This piece joins the first two waist drives of a walking robot: it turns with the yaw drive and carries the roll drive. Datum: the centre of the yaw flange's top face. The flange has a boss 58 mm across and 2 high, eight M6 threads on a 74 mm circle, and a 6 mm dowel on that circle, straight ahead.

The roll drive lies fore and aft, its axis 81.7 mm above the datum. Its body, 115 mm across, runs backwards from a front face 54 mm behind the yaw axis. That face has a pilot 87 mm across and 1.5 high, and takes eight M5 screws on a 100 mm circle; four tie-screw heads stand on the same circle. The next link turns 10 mm ahead of the face, 15 degrees each way. It holds the pitch drive crosswise over the flange, its axis level with the roll axis and 25 mm ahead of the yaw axis: a body 115 mm across, and round its left end a ring 118 mm across, whose inner face lies 58 mm left of the roll axis.

Each waist drive, the pitch drive next in line included, peaks at 320 N m. Indoors, dry. 40 a year.

The yoke has to pass 320 N m round a corner, with a thin plate at one end because the next link turns 10 mm ahead of the drive's face. I mill it from a block of 7075-T6; 40 a year would not carry a casting pattern.

The plate that carries the drive is 9 mm thick, which leaves 1 mm to the moving link. Alone it would flex, so a collar with a 4 mm wall runs 16 mm back round the drive's body and makes the section 25 mm deep. Under the drive there are 81.7 − 57.5 = 24.2 mm free. The heel takes 21 of them, where the upright meets the base, and the base thins to 10 mm in front, where the pitch drive rolls over it. At 15 degrees of roll the ring round that drive passes a sharp top left edge on the base by only 0.3 mm, which play and flexing can use up. So that edge has a chamfer, 1 mm along the side and 1.2 mm on round the front, as the gap is least where the straight side meets the round; this opens it to 1 mm. The right side has it to match. The M6 counterbores beside the chamfer keep a rim of 0.5 mm at the top.

The M6 heads are sunk until 4 mm of metal lies under them, so short screws do even in the thick heel. Four holes take the drive's tie-screw heads, and so the drive fits only in four positions, a quarter turn apart; the proper one has its plug toward the robot's right.

CAD program (build123d, mm):

```python
"""Waist yoke. On the yaw output; it carries the roll drive in a collar, on a thick heel.
The origin lies on the roll axis, 81.7 above the brief's datum and 10 behind it; y points ahead and z up."""

import math
from dataclasses import dataclass, replace
from build123d import *

WAIST_Z = 249  # roll and pitch axes over the hip roll axes
WAIST_YAW_Y, WAIST_PITCH_Y = 10, 35
LEAD = 0.5  # lead-in chamfers
HEAD = {2: 3.8, 2.5: 4.5, 2.9: 5.5, 3: 5.5, 4: 7, 5: 8.5, 6: 10, 8: 13}  # ISO 4762, class 12.9, set in threadlocker; 2.9 is the screw for plastics
CLEARANCE = {2: 2.4, 2.5: 2.9, 2.9: 3.4, 3: 3.4, 4: 4.5, 5: 5.5, 6: 6.6, 8: 9}
LENGTHS = (4, 5, 6, 8, 10, 12, 14, 16, 20, 25, 30, 35, 40, 45, 50, 55, 60, 65, 70)


def facing(at, z, x=None):
    """The place at a point, with its z and x along two directions."""
    return Location(Plane(origin=at, x_dir=x or ((0, 1, 0) if abs(z[0]) == 1 else (1, 0, 0)), z_dir=z))


def polar(r, angle):
    return r * math.cos(math.radians(angle)), r * math.sin(math.radians(angle))


@dataclass(frozen=True)
class Screws:
    """Like screws. A place is the middle of the face under the head, with the shank toward -z; grip is what the shank passes before its thread."""
    d: float
    grip: float
    places: tuple
    long: float = 0

    @property
    def length(self):
        return self.long or next(n for n in LENGTHS if n >= self.grip + 1.5 * self.d - 0.01)

    def at(self, place):
        return replace(self, places=tuple(place * p for p in self.places))

    def only(self, *which):
        return replace(self, places=tuple(self.places[k] for k in which))


def row(d, grip, points, head, long=0):
    return Screws(d, grip, tuple(facing(p, head) for p in points), long)


def ring(d, grip, circle, angles, z, head, long=0):
    return row(d, grip, [(*polar(circle / 2, a), z) for a in angles], (0, 0, head), long)


def spaced(count, first=0.0):
    return [(k + first) * 360 / count for k in range(count)]


X = (1, 0, 0)
Y = (0, 1, 0)
Z = (0, 0, 1)
MINUS_Y = (0, -1, 0)
MINUS_Z = (0, 0, -1)
PILOT_HIGH = 1.5
CLAMP_THICK = 3.5
MOTOR_FLOOR = 10
END_PLATE = 3
CAP_FLANGE = 3
BOARD_THICK = 1.6
SOCKET_INSET = 5.5
GEAR_MODULE, SUN, PLANET, FIXED_RING, SMALL_PLANET, OUTPUT_RING = 0.9, 24, 32, 88, 29, 85
CARRIER_RATIO = 1 / (1 - FIXED_RING * SMALL_PLANET / (OUTPUT_RING * PLANET))
SUN_RATIO = (1 + FIXED_RING / SUN) * CARRIER_RATIO


@dataclass(frozen=True)
class Module:
    name: str
    frame: str  # the size whose motor half and cap it has
    front: str  # the size whose output bearing and seal it has
    body: float  # gear housing
    plate: float  # of the link that carries it
    pilot: float
    bolt: float
    circle: float
    ties: int
    out_bolt: float
    out_circle: float
    out_count: int
    boss: float
    seal: tuple  # shaft, bore
    roller: tuple  # crossed roller bearing: bore, outside, width
    ring_d: float  # circular spline or ring gear
    ring_wide: float
    cup: float
    teeth_d: float
    cup_bore: float  # the least that the flexing cup needs round it
    hub: tuple  # of the flexspline or output gear: outside, bore, bolt circle, screws, thickness, thread, screws' length
    wave: tuple  # hub of the wave generator: outside, bore, height
    ratio: int
    motor: tuple  # outside, stack, end winding, air gap diameter, rotor bore, bare rim
    room: float  # length of the motor housing
    rear: float
    rear_bolt: float
    dome: float
    ball: str
    board: float
    brake: tuple  # outside, thickness
    rated: float  # at most the motor's torque through the ratio, with 0.7 left by a strain wave set and 0.8 by the planetary one
    peak: float
    speed: float
    groove: float = 0  # in the end plate, where the leads pass over the brake
    build: str = ""
    nose: tuple = ()  # outside and screw circle of a gear housing whose bearing is too large to lie inside the circular spline's screws
    planetary: bool = False
    plug: str = "Drive plug"

    face = property(lambda m: m.plate + 1)
    flange_thick = property(lambda m: m.face - PILOT_HIGH - 0.5)
    z_roller = property(lambda m: m.face + 3)
    z_clamp = property(lambda m: m.z_roller + m.roller[2])
    z_cup = property(lambda m: m.z_clamp + CLAMP_THICK)
    z_hub = property(lambda m: m.z_clamp - 5 * m.planetary)  # the output gear reaches into the bearing
    z_spigot = property(lambda m: m.z_hub + 6)
    z_split = property(lambda m: m.z_clamp - 3 if m.nose else m.z_motor)  # where the tie screws' threads begin
    z_ring = property(lambda m: m.z_cup + m.cup)
    z_motor = property(lambda m: m.z_ring + m.ring_wide)
    z_shaft = property(lambda m: m.z_motor - m.ring_wide - m.wave[2])
    z_stack = property(lambda m: m.z_motor + MOTOR_FLOOR)
    z_end = property(lambda m: m.z_motor + m.room)
    z_rear = property(lambda m: m.z_end + END_PLATE + CAP_FLANGE)
    z_magnet = property(lambda m: m.z_end + 8)  # the top of both encoders' magnets
    z_board = property(lambda m: m.z_end + 10)
    length = property(lambda m: m.z_end + 17)
    rear_circle = property(lambda m: m.rear - 7)
    rear_angles = property(lambda m: spaced(m.ties ** 2))
    board_circle = property(lambda m: m.board - 6)
    plug_seat = property(lambda m: Pos(m.board / 2 - SOCKET_INSET, 0, m.length))
    dowel_seat = property(lambda m: Pos(-m.out_circle / 2, 0, 0))
    motor_frame = property(lambda m: replace(MODULES[m.frame], room=m.room, brake=m.brake))
    size = property(lambda m: m.name if m.planetary else m.frame)  # of its gear set

    # The tie and cap screws hold the module together; the front or the rear screws hold it to its link
    tie_angles = property(lambda m: spaced(m.ties))
    mount_angles = property(lambda m: spaced(6, 0.5) if m.ties == 3 else [a for a in spaced(12) if a % 90])
    front_circle = property(lambda m: m.nose[1] if m.nose else m.circle)
    front_ties = property(lambda m: spaced(12, 0.5)[::4] if m.nose else m.tie_angles)
    front_mounts = property(lambda m: [a for a in spaced(12, 0.5) if a not in m.front_ties] if m.nose else m.mount_angles)
    tie_screws = property(lambda m: ring(m.bolt, m.z_split - m.face, m.front_circle, m.front_ties, m.face, -1))
    sleeve_screws = property(lambda m: ring(m.bolt, m.z_motor - m.z_clamp - m.bolt - 1, m.circle, m.tie_angles + m.mount_angles, m.z_clamp + m.bolt + 1, -1))
    more_ties = property(lambda m: ring(m.bolt, m.z_split - m.face, m.front_circle, m.front_mounts, m.face, -1))
    front_screws = property(lambda m: ring(m.bolt, m.z_split - m.bolt - 1.2, m.front_circle, m.front_mounts, m.bolt + 1.2, -1))
    cap_screws = property(lambda m: ring(m.rear_bolt, m.z_rear - m.z_end, m.rear_circle, m.tie_angles, m.z_rear, 1))
    rear_screws = property(lambda m: ring(m.rear_bolt, m.z_rear + 4 - m.z_end, m.rear_circle, [a for k, a in enumerate(m.rear_angles) if k % m.ties], m.z_rear + 4, 1))
    hub_screws = property(lambda m: ring(m.hub[5], m.hub[4] + CLAMP_THICK, m.hub[2], spaced(m.hub[3]), m.z_cup + m.hub[4], 1, m.hub[6]))
    gear_screws = property(lambda m: ring(m.hub[5], m.hub[6] - m.hub[4], m.hub[2], spaced(m.hub[3]), m.z_hub + m.hub[4] - m.hub[6], -1, m.hub[6]))
    out_screws = property(lambda m: ring(m.out_bolt, 4, m.out_circle, spaced(m.out_count, 0.5), -4, -1, 4 + m.flange_thick))
    board_screws = property(lambda m: ring(2, BOARD_THICK, m.board_circle, (90, 270), m.z_board + BOARD_THICK, 1, 6))
    brake_screws = property(lambda m: ring(2, END_PLATE, m.brake[0] - 6, spaced(3), m.z_end + END_PLATE, 1))


M17 = Module("A", "17", "20", body=65, plate=7, pilot=53, bolt=3, circle=54, ties=3, out_bolt=4, out_circle=43, out_count=6, boss=30, seal=(35, 42), roller=(30, 55, 10),
             ring_d=60, ring_wide=6.5, cup=21.4, teeth_d=43.2, cup_bore=45, hub=(27.2, 11, 19, 8, 3.5, 4, 14), wave=(18.8, 8, 4.6), ratio=-100,
             motor=(50, 14, 4, 35, 26, 1.6), room=44, rear=65, rear_bolt=3, dome=49, ball="6800", board=45, brake=(39, 14), rated=29, peak=48, speed=225, groove=2.5, nose=(68, 62))
M20 = Module("20", "20", "20", body=75, plate=7, pilot=53, bolt=3, circle=62, ties=3, out_bolt=4, out_circle=43, out_count=6, boss=30, seal=(35, 42), roller=(30, 55, 10),
             ring_d=70, ring_wide=7.5, cup=21.3, teeth_d=50.8, cup_bore=53, hub=(32, 16, 24, 10, 4.3, 4, 14), wave=(20.9, 9, 4.7), ratio=-120,
             motor=(60, 13, 4.5, 43, 33, 1.8), room=43.5, rear=75, rear_bolt=3, dome=59, ball="6800", board=45, brake=(48, 14), rated=52, peak=80, speed=200, groove=2.5)
M25 = Module("25", "25", "32", body=90, plate=9, pilot=87, bolt=4, circle=75, ties=3, out_bolt=6, out_circle=74, out_count=8, boss=58, seal=(65, 75), roller=(60, 90, 13),
             ring_d=85, ring_wide=10, cup=21.8, teeth_d=63.5, cup_bore=66, hub=(40, 20, 30, 8, 5.3, 6, 20), wave=(25.1, 11, 5.2), ratio=-120,
             motor=(70, 10, 5, 51, 40, 2), room=27.5, rear=85, rear_bolt=3, dome=69, ball="6801", board=64, brake=(), rated=63, peak=160, speed=175, nose=(107, 98))
M32 = Module("32", "32", "32", body=115, plate=9, pilot=87, bolt=5, circle=100, ties=4, out_bolt=6, out_circle=74, out_count=8, boss=58, seal=(65, 75), roller=(60, 90, 13),
             ring_d=110, ring_wide=14, cup=23.8, teeth_d=81.3, cup_bore=86, hub=(52, 26, 40, 8, 6, 8, 20), wave=(31.4, 14, 5), ratio=-100,
             motor=(85, 23, 5.5, 63, 51, 2.2), room=41, rear=100, rear_bolt=4, dome=82, ball="6802", board=64, brake=(44, 24), rated=137, peak=320, speed=150)
PLANETARY = replace(M32, name="P", planetary=True, plug="Leg plug", cup=7, cup_bore=87, hub=(66, 20, 38, 8, 8, 8, 20), wave=(SUN * GEAR_MODULE, 14, 5), ratio=SUN_RATIO, rated=143, peak=396, speed=250)
MODULES = {m.size: m for m in (M17, M20, M25, M32, PLANETARY)}
SHELF_SEAT = 53
LARGE_RING, LARGE_DISC, LARGE_PLATE = 59, 44, 10
COLLAR_R = 62
WAIST_COLLAR = 16
WAIST_HEEL = 21
SIDE_CHAMFER, FRONT_CHAMFER = 1, 1.2  # on the base's top edge, which the ring round the pitch drive passes closely
WAIST_YAW_FACE = SHELF_SEAT + M32.z_rear
WAIST_YAW_SEAT = facing((0, WAIST_YAW_Y, WAIST_YAW_FACE), MINUS_Z, MINUS_Y)
WAIST_ROLL_FACE = WAIST_PITCH_Y - LARGE_RING - LARGE_PLATE
WAIST_ROLL_SEAT = facing((0, WAIST_ROLL_FACE, 0), MINUS_Y, X)
SIDE, FRONT, PLAN = (Plane.YZ, Vector(X)), (Plane.XZ, Vector(Y)), (Plane.XY, Vector(Z))  # outlines in y z, x z and x y


def closed(bends):
    """The face inside arcs (start, middle, end) that straight lines join."""
    edges = []
    for (a, m, b), following in zip(bends, bends[1:] + bends[:1]):
        if (a - b).length > 1e-6:
            edges.append(Edge.make_three_point_arc(a, m, b))
        if (b - following[0]).length > 1e-6:
            edges.append(Edge.make_line(b, following[0]))
    return Face(Wire(edges))


def outline(*corners):
    """A polygon through (u, v) or (u, v, corner radius)."""
    points, bends = [Vector(c[0], c[1]) for c in corners], []
    for k, (p, corner) in enumerate(zip(points, corners)):
        r = corner[2] if len(corner) > 2 else 0
        a, b = (points[k - 1] - p).normalized(), (points[(k + 1) % len(points)] - p).normalized()
        half = math.acos(max(-1, min(1, a.dot(b)))) / 2
        bends.append((p + a * (r / math.tan(half)), p + (a + b).normalized() * (r / math.sin(half) - r), p + b * (r / math.tan(half))) if r else (p, p, p))
    return closed(bends)


def disc(r, u=0, v=0):
    return Face(Wire.make_circle(r, Plane((u, v, 0))))


def belt(*circles):
    """The outline that runs anticlockwise round circles (u, v, radius); a negative radius is a hollow."""
    normals = []
    for a, b in zip(circles, circles[1:] + circles[:1]):
        normals.append(math.degrees(math.atan2(b[1] - a[1], b[0] - a[0]) - math.acos((a[2] - b[2]) / math.dist(a[:2], b[:2]))))
    bends = []
    for k, (u, v, r) in enumerate(circles):
        turn = (normals[k] - normals[k - 1]) % 360 - (360 if r < 0 else 0)
        bends.append(tuple(Vector(u, v) + Vector(polar(r, normals[k - 1] + f * turn)) for f in (0, 0.5, 1)))
    return closed(bends)


def pad(view, sketch, start, end, mode=Mode.ADD):
    plane, way = view
    extrude(Pos(way * start) * (plane * sketch), amount=end - start, dir=way, mode=mode)


def pocket(view, sketch, start, end):
    pad(view, sketch, start, end, Mode.SUBTRACT)


def trim(view, sketch):
    pad(view, sketch, -600, 600, Mode.INTERSECT)


def half_section(*corners):
    """The sketch for a revolve about z, through (diameter, z) or (diameter, z, chamfer)."""
    points, path = [Vector(c[0] / 2, 0, c[1]) for c in corners], []
    for k, (p, corner) in enumerate(zip(points, corners)):
        path += [p + (points[n % len(points)] - p).normalized() * corner[2] for n in (k - 1, k + 1)] if len(corner) > 2 else [p]
    return Face(Wire.make_polygon(path))


def rounds(places, *corners, mode=Mode.SUBTRACT):
    """A hole or a boss of this outline (diameter, z) at each place."""
    shape = Solid.revolve(half_section((0, corners[0][1]), *corners, *([(0, corners[-1][1])] if corners[-1][0] else [])), 360, Axis.Z)
    add([place * shape for place in places], mode=mode)


def bosses(places, d, low, high, mode=Mode.ADD):
    rounds(places, (d, low), (d, high), mode=mode)


def holes(places, d, low, high):
    bosses(places, d, low, high, Mode.SUBTRACT)


def bore(place, d, deep, through=0, beyond=0):
    """A seat that goes down from its place, with a lead-in, and a smaller hole on through its shoulder."""
    rounds([place], (d + 2 * LEAD, 0), (d, -LEAD), (d, -deep), *([(through, -deep), (through, -beyond)] if through else []))


def clearance(screws, sunk=0, deep=0):
    """Clearance holes, counterbored so far above the heads' seats."""
    d, head = CLEARANCE[screws.d], HEAD[screws.d] + 0.6
    rounds(screws.places, *([(head, sunk), (head, 0)] if sunk else []), (d, 0), (d, -(deep or screws.grip)))


def front_seat(m, place):
    """Where a link carries a drive by the face round its output."""
    bore(place * Pos(0, 0, m.face), m.pilot, m.plate)
    screws = m.front_screws
    clearance(screws.at(place), m.bolt + 0.2, m.face - screws.places[0].position.Z)
    if isinstance(m, Module):
        holes(m.tie_screws.at(place).places, HEAD[m.bolt] + 0.6, 0, m.plate)  # the heads of the tie screws clock the drive


def output_seat(m, place, thick, recess=0):
    """Where a link sits on a drive's output flange. A module's dowel lets it fit one way only."""
    bore(place, m.boss, recess or thick)
    clearance(m.out_screws.at(place), thick - m.out_screws.grip)
    if isinstance(m, Module):
        bore(place * m.dowel_seat, m.out_bolt, thick)


low, front = WAIST_YAW_FACE - WAIST_Z, WAIST_ROLL_FACE - 1
seat, back, half = front - M32.plate, front - M32.plate - WAIST_COLLAR, LARGE_DISC - 3
with BuildPart() as yoke:
    pad(SIDE, outline((back, low), (60, low), (60, low + LARGE_PLATE), (22, low + LARGE_PLATE, 20), (-4, low + WAIST_HEEL, 20), (back, low + WAIST_HEEL)), -half, half)
    chamfer(yoke.edges().filter_by(GeomType.CIRCLE), SIDE_CHAMFER)  # it runs on from these bends along the whole of both sides
    trim(PLAN, belt((0, WAIST_YAW_Y, LARGE_DISC), (-LARGE_DISC, back, 0), (LARGE_DISC, back, 0)))
    bevel = half_section((2 * (LARGE_DISC - FRONT_CHAMFER - 1), 1), (2 * (LARGE_DISC + 1), 1), (2 * (LARGE_DISC + 1), -FRONT_CHAMFER - 1))
    add(Pos(0, WAIST_YAW_Y, low + LARGE_PLATE) * Solid.revolve(bevel, 180, Axis.Z), mode=Mode.SUBTRACT)  # round the front only
    pad(FRONT, belt((0, 0, COLLAR_R), (-half - 11, low + WAIST_HEEL, -11), (-half, low, 0), (half, low, 0), (half + 11, low + WAIST_HEEL, -11)), back, front)
    pocket(FRONT, disc(M32.body / 2 + 0.5), back, seat)
    output_seat(M32, Pos(0, 0, -WAIST_Z) * WAIST_YAW_SEAT, WAIST_HEEL)
    front_seat(M32, WAIST_ROLL_SEAT)

result = yoke.part
```
